At the bottom of a welding table's leg, the force from a screw foot has to pass into the leg's tube. This part makes that link.

- Tube above: 80 x 80 mm outside, 4 mm wall, 6 mm corner radii. The leg's outside should run through without a step.
- On the axis, a round nut with a 36 mm body is put through from below. Its 45 mm collar bears against the underside. The nut is set in place before the tube goes on.
- The collar pushes up with 5.8 kN. Uneven floors and side pushes add a bending moment of up to 150 Nm.
- The leg stands indoors among spatter and grinding dust.

The shop needs 1,200 a year.

The outline repeats the tube's, 80 mm square with 6 mm corners, so the joint is flush. A fillet weld would stand proud there, so the upper edge has a 2 mm bevel for the weld to fill.

The centre hole is 36.8 mm, which gives the nut 0.4 mm of play a side and still leaves a ring for the collar to bear on, at about 11 N/mm² from the upward push alone.

Thickness follows from bending across the hole, where 43.2 mm of width remains. Half the push acts over about 23 mm, which is 67 Nm, and half the moment adds 75 Nm. In 10 mm plate that is 142,000 / 720 = 197 N/mm², which S355 carries. The plate is laser cut and bevelled, then powder coated with the finished leg.

The part in CadQuery (millimetres):

```python
"""End plate."""

import cadquery as cq

PLATE = 10
PLAY = 0.4  # all round the nut's body
LEG = 80
LEG_R = 6
WELD_BEVEL = 2
NUT_D = 36

plate = (
    cq.Workplane("XY")
    .rect(LEG, LEG)
    .extrude(PLATE)
    .edges("|Z")
    .fillet(LEG_R)
    .faces(">Z")
    .edges()
    .chamfer(WELD_BEVEL)
    .faces(">Z")
    .workplane(origin=(0, 0, PLATE))
    .hole(NUT_D + 2 * PLAY)
)

result = plate
```
